On the base plate of a microtome that works at −30 °C, this part holds the crankshaft's two 6002 bearings and, above them, the hand-turned shaft of the cam that sets the section thickness; a lever on the carriage meets that cam near the top of every stroke. Measured from the base's top face below the middle of the bearing pair, the crank axis is 72 mm up, the outer rings are 32 mm across, and their snap rings' inward faces are 29.6 mm apart; the 7.95 mm cam shaft crosses at right angles, 135.5 mm up and 5 mm toward the carriage, with retaining clips 44.1 mm apart. Two M6 screws rise 12 mm out of the base, 12 mm to either side of the crank axis, and a jammed crank puts 136 N on its pin, 33.5 mm from the middle of the bearings, in each of the 400 machines built a year.

Crank and cam share one block, so the cam's height above the crank depends on two bores and not on a joint. The block is milled from aluminium, 44 × 29.6 mm in plan and 147.5 mm high.

The 29.6 mm depth fits between the snap rings. They hold the bearings endwise in a straight 31.99 mm bore that needs no shoulder. The 44 mm width fits between the cam shaft's clips, so the block itself stops that shaft from shifting, and the 8 mm bore guides it over the full width.

Beside the bearing bore, two walls of 6 mm remain. The jammed crank bends them with 136 × 33.5 / (12 × 29.6² / 6) = 2.6 MPa, so the block hardly gives. The M6 threads are 14 mm deep for screws that enter by 12.

The model, in CadQuery:

```python
"""Crank block, placed as on the base: z = 0 is the base's top face, the middle of the bearing pair lies above x = 67, y = -60, and the carriage is toward +y."""

import cadquery as cq

PITCH = {3: 0.5, 4: 0.7, 5: 0.8, 6: 1, 8: 1.25, 10: 1.5, 12: 1.75}
STROKE = 59
MID_Z = 92
CRANK_X = 67
YOKE_Z = -20
LEVER_ARM, NOSE_R, CAM_R = 55, 4, 10
KNOB_Z = MID_Z + STROKE / 2 + NOSE_R + CAM_R
UPRIGHT_SCREWS = [(37, 44), (97, 44), (55, -60), (79, -60), (7.5, 35), (7.5, -90)]  # column, crank block, front plate
BEARING_SEAT = 31.99  # 32 M7, for 6002
BEARING_SPAN, SNAP_RING = 36, (2.1, 3.2)  # over a pair; the faces of the ISO 464 snap ring, from the bearing's face
SEAT_HALF = BEARING_SPAN / 2 - SNAP_RING[1]


def tapped(d, places, depth):
    """Blind threads, with the core hole three pitches deeper."""
    core = round(d - PITCH[d] + 0.01, 1)
    bores = cq.Workplane("XY").pushPoints(places)
    threads = bores.circle(d / 2).extrude(depth)
    cores = bores.circle(core / 2).extrude(depth + 3 * PITCH[d])
    return threads.union(cores)


mid_y = UPRIGHT_SCREWS[2][1]

block = (
    cq.Workplane("XY", origin=(CRANK_X, mid_y, 0))
    .box(44, 2 * SEAT_HALF, KNOB_Z + 12, centered=(True, True, False))
    .edges("|Y")
    .fillet(1)
)
bearing_seat = (
    cq.Workplane("XZ", origin=(CRANK_X, mid_y + SEAT_HALF, MID_Z + YOKE_Z))
    .circle(BEARING_SEAT / 2)
    .extrude(2 * SEAT_HALF)
)
lever_hole = (
    cq.Workplane("YZ", origin=(CRANK_X - 22, -LEVER_ARM, KNOB_Z))
    .circle(8 / 2)
    .extrude(44)
)

result = block.cut(bearing_seat).cut(lever_hole).cut(tapped(6, UPRIGHT_SCREWS[2:4], 14))
```
